While a breaker is closed, its control lever must not be pulled to "close" again. A pawl blocks the release link then and lets it go once the breaker is open. Positions are (x, z) from the pawl's pivot, an 8 mm stud, seen from the front.
- Link: a lug 4 mm thick, with its left edge at x −37 and lower edge at z −2. Closing moves it left; it must be caught within 6 mm. A hard pull, 300 N on the lever's ring, gives 1,570 N.
- Stop pin, 6 mm, at (−12.9, −30.4), for the blocking position.
- Spring: pulls up with about 9 N on a post with a 4 mm shank, at (−61.9, −16.5) when blocking.
- Drive bar's pin: 8 mm, at (−9, −49) with the breaker open and 21.6 further left when closed. It must hold the pawl clear of the lug.
- One per breaker, 1,500 a year.

The spring blocks and the drive bar releases, so the pawl needs three limbs in one plane: hook, spring arm and tail. A laser-cut plate of S355, 4 mm thick like the lug, gives all three. Only the holes for stud and post are reamed; zinc protects it.

The hook's face stands at x −41.5, so it catches the lug after 4.5 mm. It rises to z 3.5 and overlaps the lug by 5.5 mm. The push thus passes close to the pivot. At the hook's tip, though, it lies 3.5 mm above it and tries to turn the pawl off the lug with 5.5 N m, of which the spring holds 0.6 N m. Only friction on the face can hold the rest. That takes a coefficient of 0.08, and greased steel may have less, so as drawn the pawl doesn't surely block a hard pull. The hook must end at z 0, level with the pivot: the push then can't turn it off the lug. That leaves 2 mm of overlap, which 1,570 N press with about 200 MPa.

The arm runs under the lug and is 11 mm deep. With 1,570 N at the very tip of the hook it sees about 280 MPa, bending and pull together; S355 yields at 355 MPa.

The tail hangs 55 mm down. The bar's pin pushes it right over the last 8 mm of the opening, which turns the pawl by 9°. The hook's corner then lies 1 mm below the lug.

CAD program (build123d, mm):

```python
"""Lockout pawl. Drawn on its stop, where the centring spring holds it while the breaker is closed: its hook then bars the closing pull of the control lever.
The pawl's pivot is the origin, and y is the brief's z. LOCKOUT and the other places on the breaker are (x, z) from its middle and the underside of its feet."""

from math import acos, atan2, cos, degrees, dist, hypot, radians, sin
from build123d import *

CUT = Mode.SUBTRACT


def polar(r, angle, at=(0, 0)):
    return (at[0] + r * cos(radians(angle)), at[1] + r * sin(radians(angle)))


def bearing(a, b):
    return degrees(atan2(b[1] - a[1], b[0] - a[0]))


def turn(p, angle, at=(0, 0)):
    """The point p of a frame that stands at `at`, turned by angle."""
    return polar(hypot(*p), bearing((0, 0), p) + angle, at)


def less(a, b):
    return (a[0] - b[0], a[1] - b[1])


PITCH = 340
POLES = (-PITCH, 0, PITCH)
GAP = 9
WIPE = 2
PIVOT_Z = 112
SHORT_ARM = 30
LONG_ARM = 60
TILT = bearing((0, 0), (SHORT_ARM, (GAP + WIPE) / 2))
ROCKER = (-108, PIVOT_Z)
CRANKS = [(x + SHORT_ARM, PIVOT_Z) for x in POLES]
BAR_PINS = [polar(LONG_ARM, 270 + TILT, p) for p in (*CRANKS, ROCKER)]
BAR_Z = BAR_PINS[0][1]
PAWL_PIN_D = 8
POST_HOLE = 4
LINK_STUD = (-235, 124)
LINK_T = 4
LINK_LUG = (-272, 100)
CENTRING_POST = (-293.5, 76)
LOCKOUT, LOCKOUT_SWING, LOCKOUT_PIN = (LINK_STUD[0], 102), 9, (-244, BAR_Z)  # the bar's pin turns the pawl off its stop over the last 8 of the opening; the hook is clear of the lug only over the last 1.2
LOCKOUT_HOOK, LOCKOUT_TAIL = (LINK_LUG[0] - 4.5 - LOCKOUT[0], 3.5), (LOCKOUT_PIN[0] + 4 - LOCKOUT[0], -55)  # their corners, from the pivot


def outline(points, mode=Mode.ADD):
    """A polygon in the open sketch; a third number rounds that corner."""
    with BuildSketch() as shape:
        Polygon(*[p[:2] for p in points], align=None)
        for radius in {p[2] for p in points if len(p) > 2}:
            fillet([v for v in shape.vertices() if any(p[2:] == (radius,) and dist(p[:2], (v.X, v.Y)) < 1e-5 for p in points)], radius)
    add(shape.sketch, mode=mode)


def arm(a, ra, b, rb, mode=Mode.ADD):
    """Two round ends and the straight flanks between them, in the open sketch."""
    way, flank = bearing(a, b), degrees(acos((ra - rb) / dist(a, b)))
    with BuildSketch() as shape:
        with BuildLine():
            ThreePointArc(polar(ra, way + flank, a), polar(ra, way + 180, a), polar(ra, way - flank, a))
            Line(polar(ra, way - flank, a), polar(rb, way - flank, b))
            ThreePointArc(polar(rb, way - flank, b), polar(rb, way, b), polar(rb, way + flank, b))
            Line(polar(rb, way + flank, b), polar(ra, way + flank, a))
        make_face()
    add(shape.sketch, mode=mode)


def circles(d, *places, mode=Mode.ADD):
    with Locations(*(places or [(0, 0)])):
        Circle(d / 2, mode=mode)


def holes(d, *places):
    circles(d, *places, mode=CUT)


(face, high), (edge, low) = LOCKOUT_HOOK, LOCKOUT_TAIL
post = turn(less(CENTRING_POST, LOCKOUT), -LOCKOUT_SWING)
with BuildPart() as pawl:
    with BuildSketch():
        Circle(10)
        outline([(0, -high), (face, -high, 1), (face, high), (face - 16, high, 4), (face - 16, -14.5), (0, -14.5)])
        arm((face - 11, -7), 7, post, 6)
        outline([turn(p, -LOCKOUT_SWING) for p in ((edge, 0), (edge, low), (edge + 8, low), (9, 0))])
        holes(PAWL_PIN_D)
        holes(POST_HOLE, post)
    extrude(amount=LINK_T)

result = pawl.part
```
